- Closes a gimbal joint: sets the bearings free of play, holds the next link on, and carries the encoder's magnet.
- Datum: outer face of the second bearing, z outward.
- Shaft: M6 × 0.35 outside thread, ends at z 1.2.
- Bearing: inner ring Ø7; the shield and fixed outer ring beyond it must not be touched.
- Magnet: ring 7 × 8.6 × 0.8, to sit at z 0.1 to 0.9 and turn with the shaft.
- Sensor board, fixed: hole Ø9.3, z 0.5 to 1.3; fitted afterwards, over this piece.
- Must not draw off the magnet's field.
- Must come undone for repair.
- Load: 30 N along the axis.
- 3,000 a year.

Brass doesn't carry the magnet's field, and it cuts a fine thread cleanly. The piece is a nut 1.2 mm high, turned from hexagon bar, so the flats for the spanner come with the stock.

Its body is Ø6.94 and takes the magnet with 0.06 of play for adhesive. The end on the bearing tapers to 6.74, so it presses on the inner ring alone. A flange 0.3 thick stops the magnet 0.1 short of the bearing. The flange keeps the bar's flats, 8 mm across, with the corners turned down to 8.8; it turns inside the board's hole with 0.25 to spare.

The thread has 3.4 turns. With 30 N over some 11 mm² in shear it sees 3 MPa. The spanner has only the 0.3 flange to grip, which is enough for taking up play but not for hard tightening, so thread lock holds the setting.

The model, in FreeCAD:

```python
"""Collar. A nut from hexagon bar, with its corners turned off."""

import math

import FreeCAD as App
import Part
from FreeCAD import Vector

EDGE = 0.3
BOND = 0.06  # play of the magnet's bonded seat
BEARING_D = 6
COLLAR_L, COLLAR_HEX, COLLAR_FLANGE_D, COLLAR_FLANGE_T = 1.2, 8, 8.8, 0.3  # the collar is a nut
RING_ID = 7


def turned(*points):
    """A solid of revolution about z, from (radius, z) points."""
    outline = [Vector(0, r, z) for r, z in points]
    face = Part.Face(Part.makePolygon(outline + outline[:1]))
    return face.revolve(Vector(0, 0, 0), Vector(0, 0, 1), 360)


def collar_profile():
    r, flange = (RING_ID - BOND) / 2, COLLAR_L - COLLAR_FLANGE_T
    return [(r - EDGE / 3, 0), (r, EDGE), (r, flange), (COLLAR_FLANGE_D / 2, flange), (COLLAR_FLANGE_D / 2, COLLAR_L)]


nut = turned((BEARING_D / 2, 0), *collar_profile(), (BEARING_D / 2, COLLAR_L))

corner_r = COLLAR_HEX / 2 / math.cos(math.radians(30))
corners = [
    Vector(corner_r * math.cos(math.radians(60 * i)), corner_r * math.sin(math.radians(60 * i)), 0)
    for i in range(6)
]
hexagon = Part.Face(Part.makePolygon(corners + corners[:1]))
nut = nut.common(hexagon.extrude(Vector(0, 0, COLLAR_L)))

result = nut
Part.show(result)
```
